Inside a robot's wrist, a small slip ring feeds the gripper's motor. Its 5 mm rotor has to turn with the gripper's barrel, which is bored to 23 mm, and this part joins the two. The same part carries a 3 × 2 mm magnet past a fixed switch that finds the roll's zero; the switch is centred 9 mm from the axis and faces the barrel's end. The rotor reaches 5 mm past the plane where the part may begin, and its solder tags at that end must stay free. Torque is only the slip ring's friction. We need 40 a year.

With almost no torque to carry, this can be a plain plastic disc. I print it in PA12 powder: it is tiny, needs no tool, and the material doesn't disturb the magnet.

The disc is 22.8 mm across with a 5.2 mm bore, so there is 0.1 mm all round at both fits for glue. It is 4 mm thick, which leaves the last millimetre of the rotor and its solder tags free. The edge away from the switch is chamfered to lead it into the barrel.

The magnet's pocket is 3.2 mm wide and 2 mm deep, open toward the switch, with 2 mm of plastic behind it. I set it 8.5 mm from the axis, not 9: at 9 the wall outside it would be 0.8 mm, and here it is 1.3 mm. The switch still sees the magnet half a millimetre off centre.

The part in FreeCAD (millimetres):

```python
"""Slip ring driver."""

import FreeCAD as App
import Part
from FreeCAD import Vector

LEAD_IN = 0.5
INDEX_MAGNET = (3, 2)
INDEX_R = 9
BARREL_BORE = 23


def make_slip_ring_driver():
    """It takes the slip ring's rotor round with the barrel, and carries the roll's index magnet"""
    inner, outer = 5.2 / 2, (BARREL_BORE - 0.2) / 2
    section = Part.makePolygon([
        Vector(inner, 0, 0),
        Vector(outer, 0, 0),
        Vector(outer, 0, 4 - LEAD_IN),
        Vector(outer - LEAD_IN, 0, 4),
        Vector(inner, 0, 4),
        Vector(inner, 0, 0),
    ])
    part = Part.Face(section).revolve(Vector(0, 0, 0), Vector(0, 0, 1), 360)
    magnet = Part.makeCylinder((INDEX_MAGNET[0] + 0.2) / 2, INDEX_MAGNET[1], Vector(INDEX_R - 0.5, 0, 0))
    return part.cut(magnet)


result = make_slip_ring_driver()
Part.show(result)
```
